This rod carries the catch of a tool changer gripper. It slides back to let a toolholder pass, and a lock pin blocks it while the tool is carried.

Distances run back from the rod's outer end, with the catch forward:
- Bushes: 22 mm bore from 13.5 to 28.5; 14 mm bore from 89 to 99.
- A rubber wiper for a 22 mm rod reaches from 6.5 to 13.5. Its free lip is 21.5 mm wide.
- A spring, 21 mm outside and 15 inside, stands on a floor at 89. It needs 45 mm of length and pushes with 250 to 340 N.
- The catch head has an 11.96 mm spigot, 38.5 deep, held by an M5 set screw at 33, on the stop pin's side.
- A shim lies between the head and the rod's outer end. It is 0.5 mm thick here, and is chosen from 0.2 to 0.8 mm to set the gap at the lock pin's barrel.
- A fixed 4.96 mm stop pin at 103 points at the axis and ends 3.8 mm from it.
- The lock pin crosses at 126. Its barrel is 17.96 mm thick and its stem 7.96.
- Travel is 5.5 mm. The first 0.5 mm is taken by a seated holder and must leave 0.15 mm to the barrel.
- Load: 1,800 N lengthwise, and 850 N sideways on the catch head, 20 mm ahead of the rod's outer end.
- Yearly need: 400.

The lock pin fixes the length: 126 − 8.98 − 0.5 − 0.15 = 116.37 mm. At full travel the end still clears the thin stem by about 0.1 mm.

Locked, the flat end bears on the round barrel along 10 mm, either side of its centre hole. At 1,800 N that is about 860 MPa of contact pressure, so the rod is 16MnCr5, turned, case-hardened and ground.

The side load acts 41 mm ahead of the front bush's middle, and the bushes' middles are 73 mm apart, so the tail bush holds 850 × 41 / 73 = 480 N. In the relief at the spring's shoulder, 49 mm from there, the rod is 12.96 mm thick and bends with about 110 MPa, which the steel bears easily.

Only two lengths run in bushes: a 21.96 mm shank, 29 mm long, and a 13.96 mm tail. Between them a 21 mm waist passes the front bush at assembly without touching it and ends in the spring's shoulder at 44 mm. The set screw's thread is in this waist, away from the running surface.

A keyway 5.1 mm wide and 10.5 mm long surrounds the stop pin. Its ends limit the travel and its sides stop the rod from turning. A centre hole at the tail and a relief at the shoulder serve the grinding.

CAD program (CadQuery, mm):

```python
"""Catch rod, from its outer end, with its tail toward -X.

PIN_X, STOP_X, HEAD_X and ROD_X count from the middle of the arm, 178 mm behind that end.
"""

from math import radians, tan
import cadquery as cq

PLAY = 0.04  # taken off whatever slides in a bush, a reamed bore or a finished slot
PIN_X = 52
BARREL_D = 18
RELIEF_W, RELIEF = 2, 0.5  # grinding relief at a shoulder
CENTRE_D = 3  # 60 degree centre hole
CENTRE_DEPTH = CENTRE_D / 2 / tan(radians(30))
HEAD_X = 183
PRESS, LOCK_GAP = 0.5, 0.15  # a seated holder pushes the catch back by PRESS, which leaves LOCK_GAP at the barrel
NECK_L = 4.5
SPIGOT_D = 12
SHIM_T = 0.5
SET_M = 5
SET_AT = 33
ROD_X, SHANK_D, ROD_CHAMFER = HEAD_X - NECK_L - SHIM_T, 22, 0.5
SHANK_L, WAIST_D, SHOULDER_L, TAIL_D, SOCKET_L = 29, 21, 44, 14, 40  # the waist passes bush and wiper untouched
ROD_L = ROD_X - PIN_X - (BARREL_D - PLAY) / 2 - PRESS - LOCK_GAP
CATCH_STROKE = 5.5
STOP_X = 75
STOP_D = 5
KEYWAY_W, KEYWAY_FLOOR = STOP_D + 0.1, 3.5


def section(points, plane="XZ"):
    """The half section of a turned piece."""
    return cq.Workplane(plane).polyline(points).close()


tail, shank, waist, socket, c = (TAIL_D - PLAY) / 2, (SHANK_D - PLAY) / 2, WAIST_D / 2, SPIGOT_D / 2, ROD_CHAMFER
rod = section([(-SOCKET_L, 0), (-SOCKET_L, socket), (-c, socket), (0, socket + c), (0, shank - c), (-c, shank), (c - SHANK_L, shank),
               (-SHANK_L - c, waist), (-SHOULDER_L, waist), (-SHOULDER_L, tail), (c - ROD_L, tail), (-ROD_L, tail - c),
               (-ROD_L, CENTRE_D / 2), (CENTRE_DEPTH - ROD_L, 0)], "XY").revolve(360, (0, 0, 0), (1, 0, 0))
relief = (
    cq.Workplane("XY")
    .pushPoints([(-SHOULDER_L - RELIEF_W / 2, tail)])
    .slot2D(RELIEF_W, 2 * RELIEF)
    .revolve(360, (0, 0, 0), (1, 0, 0))
)
set_hole = cq.Workplane("XZ", origin=(-SET_AT, waist, 0)).circle(SET_M / 2).extrude(waist)
keyway = (
    cq.Workplane("XZ", origin=(STOP_X - ROD_X + CATCH_STROKE / 2, KEYWAY_FLOOR, 0))
    .slot2D(CATCH_STROKE + STOP_D, KEYWAY_W)
    .extrude(-TAIL_D)
)

result = rod.cut(relief).cut(set_hole).cut(keyway)
```
